A display figure's torso closes from behind with this shell, which shapes the dress and covers the mechanism. From the spine's axis at waist height, with x to her left, y back and z up, it meets the front shell on the plane y = 9 mm. At x = ±15, z = 99 mm it bears on a steel frame whose rear face is at y = 21 mm; at x = ±31, z = −4 mm it meets posts of the front shell on the joint plane. All four points take 2.9 mm screws driven from behind. A 15.88 mm support tube runs parallel to the spine at x = 18, y = 3 mm and steadies the shell's foot; the front shell has a seat of its own on the tube's front. Shoulder parts up to 26 mm in diameter pass out sideways at y = 9, z = 86 mm. The bodice needs a body 78 mm wide at the waist, 104 mm at the shoulders, from z = −20 to 120 mm. It sees a 25 N hand push, indoors; 20 a year.

The shell is a free shape with deep bosses, needed 20 times a year, so it is printed in PA12 powder. A 2.5 mm wall follows the bodice's form. The sides are closed by flat walls at x = ±52 mm, but the shoulder openings take most of them and leave under 2 mm at the outer edge behind. The open half gets its stiffness mainly from its curved wall.

Four 8 mm bosses grow inward from the back. The chest pair stops at y = 21 mm, on the frame, so the screws clamp the frame between the two shells. The waist pair stops at y = 9 mm, on the front shell's posts. Each has a 3.2 mm hole and a 6 mm counterbore that leaves 3 mm under the screw head, so no head presses through the cloth.

The frame holds only the upper end. A fifth boss, at z = −8 mm, ends in a hollow seat on the support tube, 0.3 mm larger in diameter than the tube. It stops the foot from rocking forward, 107 mm below the chest screws; the front shell's seat, through the waist screws, stops it from rocking back.

Half of a 27 mm opening at each shoulder leaves 0.5 mm round a 26 mm part.

The part in build123d (millimetres):

```python
"""Torso back."""

import functools
import math
from build123d import *

SHEET = 2
SHELL = 2.5
WAIST_X, WAIST_Y = 39, 31  # half sizes of the torso at the waist
SHOULDER_Y = 9
SHOULDER_Z = 86
ARMHOLE_X = 52
TORSO_ROWS = [(-26, WAIST_X, -WAIST_Y, WAIST_Y, 2), (-10, WAIST_X, -WAIST_Y, WAIST_Y, 2), (6, WAIST_X, -WAIST_Y, WAIST_Y, 2), (21, WAIST_X, -WAIST_Y, WAIST_Y, 2),
              (35, 42, -33, 33, 2.2), (50, 46, -37, 35, 2.4), (66, 50, -39, 36, 2.5), (82, 55, -39, 36, 2.5), (97, 56, -37, 35, 2.4), (108, 49, -34, 33, 2.2),
              (115, 37, -31, 30, 2), (120, 28, -30, 28, 2), (127, 27, -29, 27, 2)]
TORSO_FOOT, NECKLINE, SHOULDERS_BACK = -20, 120, 12
POST_D = 15.88
POST_X = 18
POST_Y = 3
BACK_Y = 19
ARM_BOSS_D = 26
CHEST_SCREWS, WAIST_SCREWS = [(x, 99) for x in (-15, 15)], [(x, -4) for x in (-31, 31)]  # x, z
SADDLE_AT = (21, -8)
SADDLE_PLAY = 0.3


def between(rows, steps):
    """The rows, and steps - 1 more between each two, on curves that never overshoot them."""
    rates = [[v - u for u, v in zip(a, b)] for a, b in zip(rows, rows[1:])]
    slopes = [rates[0], *([2 * p * q / (p + q) if p * q > 0 else 0 for p, q in zip(a, b)] for a, b in zip(rates, rates[1:])), rates[-1]]
    return [[(1 + 2 * t) * (1 - t) ** 2 * a + t * (1 - t) ** 2 * p + t * t * (3 - 2 * t) * b + t * t * (t - 1) * q for a, b, p, q in zip(rows[k], rows[k + 1], slopes[k], slopes[k + 1])]
            for k in range(len(rows) - 1) for t in (i / steps for i in range(steps))] + [list(rows[-1])]


def turns(count):
    """Bearings round a section, from the back."""
    return [math.pi / 2 + 2 * math.pi * k / count for k in range(count)]


def oval(x0, x1, y0, y1, z, turn, out=0.0, full=2):
    """A point of an oval section, moved outward by out. full: 2 is an ellipse, 3 is squarer."""
    c, s = math.cos(turn), math.sin(turn)
    k = (abs(c) ** full + abs(s) ** full) ** (-1 / full)
    return Vector((x0 + x1) / 2 + ((x1 - x0) / 2 * k + out) * c, (y0 + y1) / 2 + ((y1 - y0) / 2 * k + out) * s, z)


def pleat(turn, count, shift=0.0):
    """0 in a fold's crease, 1 on its crest; the folds are uneven, as cloth falls."""
    return 0.5 + 0.5 * math.sin(count * turn + 1.3 * math.sin(3 * turn + 1) + shift)


def hump(x, half):
    return math.exp(-((x / half) ** 2))


def lifted(rings, by, closed=()):
    """The same sections, by further out, square to the surface. closed: the ends (0, -1) that have a lid."""
    last, out = len(rings) - 1, []
    for i, ring in enumerate(rings):
        before, after = rings[max(i - 1, 0)], rings[min(i + 1, last)]
        ways = [(ring[(k + 1) % len(ring)] - ring[k - 1]).cross((after[k] - p).normalized() + (p - before[k]).normalized() if 0 < i < last else after[k] - before[k]).normalized() for k, p in enumerate(ring)]
        if i in (0, last):
            axis = (ring[len(ring) // 3] - ring[0]).cross(ring[2 * len(ring) // 3] - ring[0]).normalized()
            ways = [w - axis * w.dot(axis) + axis * (1 if i else -1) * ((-1 if i else 0) in closed) for w in ways]
        out.append([p + w * by for p, w in zip(ring, ways)])
    return out


def form(rings):
    """A smooth solid through sections of points."""
    return Solid.make_loft([Wire([Edge.make_spline(ring, periodic=True, parameters=list(range(len(ring) + 1)))]) for ring in rings])


def skin(inside, outside, closed=()):
    """The wall between two lofts."""
    faces, lids = [], []
    for rings in (outside, inside):
        side, *ends = form(rings).faces().sort_by(lambda f: f.geom_type == GeomType.PLANE)
        faces.append(side)
        lids.append(sorted(ends, key=lambda f: f.distance_to(rings[0][0])))
    for end in (0, -1):
        faces += [lids[0][end], lids[1][end]] if end in closed else [Face(lids[0][end].outer_wire(), [lids[1][end].outer_wire()])]
    return Solid(Shell(faces)).fix()


def keep(box):
    """Trims the part in hand to a box of two corners."""
    with Locations(box[0]):
        Box(*(b - a for a, b in zip(*box)), align=Align.MIN, mode=Mode.INTERSECT)


def torso_rings(gathers=0.0):
    rings = [[oval(-w, w, y0, y1, z, t, gathers * hump(z - 46, 13) * pleat(t, 14), full) for t in turns(72 if gathers else 40)] for z, w, y0, y1, full in between(TORSO_ROWS, 2)]
    return [[p + Vector(0, SHOULDERS_BACK * (p.X / 55) ** 6 * hump(p.Z - SHOULDER_Z, 30), 0) for p in ring] for ring in rings]


def toward(point, way, across=None):
    """A place at the point, with z along the way."""
    way = Vector(way).normalized()
    across = Vector(across or ((0, 1, 0) if abs(way.X) > 0.9 else (1, 0, 0)))
    return Location(Plane(Vector(point), across - way * across.dot(way), way))


def bore(point, way, d, depth, sink=0, mode=Mode.SUBTRACT):
    """A hole from the point along the way, countersunk to sink."""
    with Locations(toward(point, way)):
        Cylinder(d / 2, depth, align=(Align.CENTER, Align.CENTER, Align.MIN), mode=mode)
        if sink:
            Cone(sink / 2, d / 2, (sink - d) / 2, align=(Align.CENTER, Align.CENTER, Align.MIN), mode=mode)


def boss(point, way, d, length):
    bore(point, way, d, length, mode=Mode.ADD)


def pillars(within, places, y0, y1, d=8):
    """Bosses along y that end in the wall."""
    with BuildPart() as part:
        for x, z in places:
            boss((x, y0, z), (0, 1, 0), d, y1 - y0)
        add(within, mode=Mode.INTERSECT)
    return part.part


@functools.cache
def torso_shell():
    outside = torso_rings()
    middle = form(lifted(outside, -SHELL / 2))
    with BuildPart() as shell:
        add(skin(lifted(outside, -SHELL), outside))
        for x in (-ARMHOLE_X, ARMHOLE_X - SHELL):
            with BuildPart(mode=Mode.PRIVATE) as side:
                add(middle)
                keep(((x, -60, 0), (x + SHELL, 60, NECKLINE)))
            add(side.part)
        keep(((-ARMHOLE_X, -60, TORSO_FOOT), (ARMHOLE_X, 60, NECKLINE)))
        bore((-60, SHOULDER_Y, SHOULDER_Z), (1, 0, 0), ARM_BOSS_D + 1, 120)
    return shell.part, middle


def saddle(within, y0, y1):
    """A boss from the wall that ends in a seat on the post."""
    with BuildPart() as part:
        add(pillars(within, [SADDLE_AT], y0, y1))
        bore((POST_X, POST_Y, TORSO_FOOT), (0, 0, 1), POST_D + SADDLE_PLAY, 30)
    return part.part


shell, middle = torso_shell()
with BuildPart() as part:
    add(shell)
    keep(((-60, SHOULDER_Y, -40), (60, 60, 140)))
    add(saddle(middle, SHOULDER_Y, 60))
    for places, y in ((CHEST_SCREWS, BACK_Y + SHEET), (WAIST_SCREWS, SHOULDER_Y)):
        add(pillars(middle, places, y, 60, 8))
        for x, z in places:
            bore((x, y, z), (0, 1, 0), 3.2, 40)
            bore((x, y + 3, z), (0, 1, 0), 6, 40)

result = part.part
```
